The lid of a sewer crawler's electronics room, which also takes the lowering rope.

- Datum: middle of the body's flat top, x across, y ahead. The top is 84 × 328 with cut corners; the room's opening is 48 × 296, corner radius 8.5.
- A lift drive stands on the lid from y = −138 to 32. It seals on the lid round a 30 × 134 opening, y = −109 to 25, and is screwed through to the body by M4 screws at (±35, −120) and (±35, 10). Fingers must reach a plug under it.
- A sealed M10 × 1 connector stands at (6, 82).
- A standard M8 × 13 lifting eye, collar 20, ring 36 across along y, stands between drive and connector.
- The lowered camera rests on a 15 mm buffer near (0, 119).
- Loads: 1.5 bar inside; 30 kg on the rope, with snatches of three times that.
- Wet, dirty use; 100 needed a year.

The rope's thread must not become a leak. A 7 mm plate is too thin for a blind M8 thread 13 mm deep, so a boss of 24 × 13 stands on the outside at y = 52. The core hole ends about 1.7 mm above the sealed side. The eye's ring then clears the lift drive by 2 mm. A snatch of 3 × 294 N = 0.88 kN loads the thread with 0.88 kN / (0.5 × π × 8 × 13) = 5 MPa.

I mill the cover from 6061 plate, sealing side first. The plate is 92 × 334, so it overhangs the body a little all round. A 2.7 × 1.5 groove round the room's opening takes a 2 mm cord.

The window under the lift drive is 26 × 111. It lets fingers reach the plug and leaves a flat land for the drive's own seal. Four countersunk M4 screws hold the front, and the lift drive's four screws clamp the rear. The gas lifts with about 0.15 × 53 × 301 = 2.4 kN, or 300 N a screw.

CAD program (build123d, mm):

```python
"""Top cover."""

import math
from build123d import *

def polar(radius, angle):
    return radius * math.cos(math.radians(angle)), radius * math.sin(math.radians(angle))


PITCH = {2: 0.4, 2.5: 0.45, 3: 0.5, 4: 0.7, 5: 0.8, 6: 1, 8: 1.25}
CLEAR = {2: 2.4, 2.5: 2.9, 3: 3.4, 4: 4.5, 5: 5.5, 6: 6.6, 8: 9}
SUNK_HEAD = 2.24  # ISO 10642: head over thread
POINT = 140  # angle of the drills
CORD_W = 2.7
CORD_DEEP = 1.5
CORD_OFF = 2.6
ENDS = (1, -1)
BODY_X = 42
BODY_Y = 164
FACET_X = 20
FACET_Y = 152
ROOM_X = 24
ROOM_Y = 148
ROOM_R = 8.5
TOP_T, TOP_OVER, TOP_EDGE = 7, (4, 3), 1
TOP_SCREWS = [(e * 35, y) for e in ENDS for y in (100, 142)]
TOP_WINDOW = (26, -106, 5, 7)  # width, from, to, corner; it leaves the lift motor's socket open to the fingers
EYE_Y = 52
EYE_THREAD = (8, 13)
EYE_BOSS_D, EYE_BOSS_H = 24, 13  # it seats the DIN 580 collar, and its blind thread stays out of the sealed room
LIFT_SCREWS = [(e * 35, y) for e in ENDS for y in (-120, 10)]
SOCKET_THREAD = 10
COVER_SOCKET = (6, 82)


class Round(BasePartObject):
    """A line (radius, z), closed along the axis and turned about it."""

    def __init__(self, line, mode=Mode.ADD):
        line = [(0, line[0][1])] * (line[0][0] > 0) + list(line) + [(0, line[-1][1])] * (line[-1][0] > 0)
        super().__init__(Solid.revolve(Face(Wire.make_polygon([(r, 0, z) for r, z in line])), 360, Axis.Z), mode=mode)


def tip(d):
    return d / 2 / math.tan(math.radians(POINT / 2))


def tap_depths(d, screw, pitch=None):
    """Depth of the thread and of its core hole for a screw that enters so far."""
    pitch = pitch or PITCH[d]
    return round(screw + 1.5 * pitch + 0.1, 1), round(screw + 3 * pitch + 0.3, 1)


class Tapped(Round):
    """A blind thread, down from its place, for a screw that enters so far."""

    def __init__(self, d, screw, pitch=None):
        core, (thread, hole) = d - (pitch or PITCH[d]), tap_depths(d, screw, pitch)
        super().__init__([(d / 2, 0), (d / 2, -thread), (core / 2, -thread), (core / 2, -hole), (0, -hole - tip(core))], Mode.SUBTRACT)


class Drilled(Round):
    """A hole down from its place; a blind one ends in the drill's point."""

    def __init__(self, d, depth, blind=False, lead=0):
        mouth = [(d / 2 + lead, 0), (d / 2, -lead)] if lead else [(d / 2, 0)]
        super().__init__([*mouth, (d / 2, -depth)] + [(0, -depth - tip(d))] * blind, Mode.SUBTRACT)


class Sunk(Round):
    """Clearance hole and countersink for an ISO 10642 screw."""

    def __init__(self, d, depth):
        head, hole = SUNK_HEAD * d / 2, CLEAR[d] / 2
        super().__init__([(head, 0), (hole, hole - head), (hole, -depth)], Mode.SUBTRACT)


def oblong(x0, x1, y0, y1, radius, grow=0):
    """A rectangle's outline with round corners; grow moves it outward."""
    centres, edges = [(x1 - radius, y1 - radius), (x0 + radius, y1 - radius), (x0 + radius, y0 + radius), (x1 - radius, y0 + radius)], []
    for k, centre in enumerate(centres):
        arc = [Vector(centre) + Vector(polar(radius + grow, 90 * k + a)) for a in (0, 45, 90)]
        ahead = Vector(centres[(k + 1) % 4]) + Vector(polar(radius + grow, 90 * k + 90))
        edges += [Edge.make_three_point_arc(*arc)] + ([Edge.make_line(arc[2], ahead)] if (ahead - arc[2]).length > 1e-6 else [])
    return Wire(edges)


def band(outline, off, width):
    """The face of a seal's groove, whose middle lies 'off' outside an opening."""
    return Face(outline(off + width / 2), [outline(off - width / 2)])


UP = (0, 0, 1)
BASE = (Align.CENTER, Align.CENTER, Align.MIN)


def room_outline(grow=0):
    return oblong(-ROOM_X, ROOM_X, -ROOM_Y, ROOM_Y, ROOM_R, grow)


def body_plan(over_x=0, over_y=0):
    x, y, facet_x, facet_y = BODY_X + over_x, BODY_Y + over_y, FACET_X + over_x / 2, FACET_Y + over_y / 2
    half = [(facet_x, -y), (x, -facet_y), (x, facet_y), (facet_x, y)]
    return Face(Wire.make_polygon(half + [(-a, -b) for a, b in half]))


width, y0, y1, radius = TOP_WINDOW
with BuildPart() as cover:
    extrude(body_plan(*TOP_OVER), TOP_T, dir=UP)
    chamfer(cover.edges().group_by(Axis.Z)[-1], TOP_EDGE)
    with Locations((0, EYE_Y, TOP_T)):
        Cylinder(EYE_BOSS_D / 2, EYE_BOSS_H, align=BASE)
    chamfer(cover.edges().group_by(Axis.Z)[-1], TOP_EDGE)
    extrude(band(room_outline, CORD_OFF, CORD_W), CORD_DEEP, dir=UP, mode=Mode.SUBTRACT)
    extrude(Face(oblong(-width / 2, width / 2, y0, y1, radius)), TOP_T, dir=UP, mode=Mode.SUBTRACT)
    with Locations((0, 0, TOP_T)):
        with Locations(*TOP_SCREWS):
            Sunk(4, TOP_T)
        with Locations(*LIFT_SCREWS):
            Drilled(CLEAR[4], TOP_T)
        with Locations((0, EYE_Y, EYE_BOSS_H)):
            Tapped(*EYE_THREAD)
        with Locations(COVER_SOCKET):
            Drilled(SOCKET_THREAD, TOP_T)  # M10 x 1

result = cover.part
```
